Background: a lifting seat's carriage runs along steel mast posts. Adjustable glides on the far side of each post set its sideways position. On the near side something must catch the carriage if it is pushed across, so that metal never rubs on paint.

Requirements:
- Sits in a 10 mm reamed hole in a 5 mm aluminium plate, and must not work loose.
- The post's painted face is 5 mm from the plate.
- Posts are used as welded, so the pad must not touch in normal running.
- A 14 mm slot runs along the middle of the post's face. Rubber lips, 1 mm thick, close it and stand on that face. The lower pad on each post passes over them.
- Travel 305 mm at 18 mm/s; light and rare contact.
- Rain and dust, no lubrication.
- 40 pieces a year.

Acetal slides on paint without grease and hardly swells in rain. At forty a year the pad is turned from rod in one piece.

The stem is 10.09 mm in diameter, a light press in the reamed hole, and 5 mm long, so it ends flush with the plate's far side. A 0.5 mm chamfer starts it in the hole.

The head is 3 mm high. That leaves 2 mm to the post for errors of welding, and still 1 mm over the rubber lips. Its diameter is 24 mm, and 22 mm across the flat face inside the bevel, so it bridges the 14 mm slot with 4 mm on each side and can't drop in. The rim of the head is bevelled by 1 mm, to ride up over a lip's end.

The part in OpenSCAD (millimetres):

```openscad
// Slide pad.

$fn = 96;

POST = 40;
CARRIAGE_WIDTH = 50;
CHEEK_T = 5;
PAD_STEM = 10;
PAD_PLAY = 2;

CHEEK_GAP = (CARRIAGE_WIDTH - POST) / 2;
PAD_HEIGHT = CHEEK_GAP - PAD_PLAY;

module slide_pad() {
    stem = PAD_STEM / 2 + 0.045;
    rotate_extrude()
        polygon([
            [0, -CHEEK_T],
            [stem - 0.5, -CHEEK_T],
            [stem, 0.5 - CHEEK_T],
            [stem, 0],
            [12, 0],
            [12, PAD_HEIGHT - 1],
            [11, PAD_HEIGHT],
            [0, PAD_HEIGHT]
        ]);
}

slide_pad();
```
